The rear cover's deck is only 1.52 thick, in aluminium, and a slot for a moving leg leaves it with a long free edge. Please design a stiffener for that edge. Each machine has one on the left and one on the right, so we need 100 a year, preferably of one kind.

Measured from the middle plane, the bench and the table axis (y rearward):

- Deck underside: z 124.48. Free edge: x 36.5, y 167.4 to 514.
- Tongues of the front cover end at y 183; the bend to the rear wall begins at y 667.9.
- A sensor window's rim begins at x 59.
- Cables cross underneath. At x 54 their tops are at z 107, and from there they rise toward the leg.
- On the right, the inlet bracket stands just inside the rear wall, from x 40 to 128. Its top is at z 112, and the cover slides on over it.

The cover slides on from behind, past legs that reach x 35.53. It is painted with the stiffener in place. Hands rest on the deck.

A plain angle does this: 15 wide, 11 deep and 482 long, laser cut and bent once from 1.52 sheet. It is the deck's own kind of metal, so it can be spot welded to the underside before painting. The bend leaves about 12 of flat foot for the welds.

The web gives the stiffness. The angle's second moment of area is about 380 mm⁴, while a flat strip as wide as the foot has 15 x 1.52³ / 12 = 4.4.

The foot points to the slot and ends 2.5 from the deck's edge. That puts the web on the far side, at x 54, where the cables are still low: it ends at z 113.5, 6 above them. A web at the slot would stand where they rise into the leg. As the cover slides on, the right web passes 1.5 above the inlet bracket, so it can't be made deeper than 11 by more than that.

The length runs from y 184 to 666, clear of the tongues and of the rear bend. The section is the same all along and has no holes, so the same piece, turned end for end, serves the other side.

The model, in build123d:

```python
"""Deck rib."""

from build123d import *

SHEET = 1.52
BEND_R = 1.6
REAR = 671
STRAP_TO = 183
RIB_FOOT = 15
RIB_DEPTH = 11
RIB_FROM = STRAP_TO + 1
RIB_TO = REAR - 5


def outline(corners, plane=Plane.XY):
    """A sketch through corners (u, v) or (u, v, radius)."""
    points = [c[:2] for c in corners]
    if sum(a[0] * b[1] - a[1] * b[0] for a, b in zip(points, points[1:] + points[:1])) < 0:
        points.reverse()
    with BuildSketch() as sketch:
        Polygon(*points, align=None)
        for u, v, radius in (c for c in corners if len(c) > 2):
            fillet(sketch.vertices().sort_by_distance((u, v, 0))[0], radius)
    return plane * sketch.sketch


def folded(line, plane, radius=BEND_R, thickness=SHEET):
    """The section of a bent sheet; line runs along one face, and the metal lies to its left."""
    points = [Vector(*p) for p in line]
    ways = [(b - a).normalized() for a, b in zip(points, points[1:])]
    near, far = [], []
    for p, a, b in zip(points, ways[:1] + ways, ways + ways[-1:]):
        q = p + Vector(-a.Y - b.Y, a.X + b.X) * (thickness / (1 + a.dot(b)))
        turn = a.cross(b).Z
        radii = [(), ()] if abs(turn) < 1e-6 else [(radius + thickness,), (radius,)][:: 1 if turn > 0 else -1]
        near.append((p.X, p.Y, *radii[0]))
        far.append((q.X, q.Y, *radii[1]))
    return outline(near + far[::-1], plane)


# Origin: on the deck's underside, in the plane of the web's outer face, midway along. Spot welded beside each slot, it carries the deck's free edge
with BuildPart() as rib:
    extrude(folded([(0, -RIB_DEPTH), (0, 0), (-RIB_FOOT, 0)], Plane.XZ), (RIB_TO - RIB_FROM) / 2, both=True)

result = rib.part
```
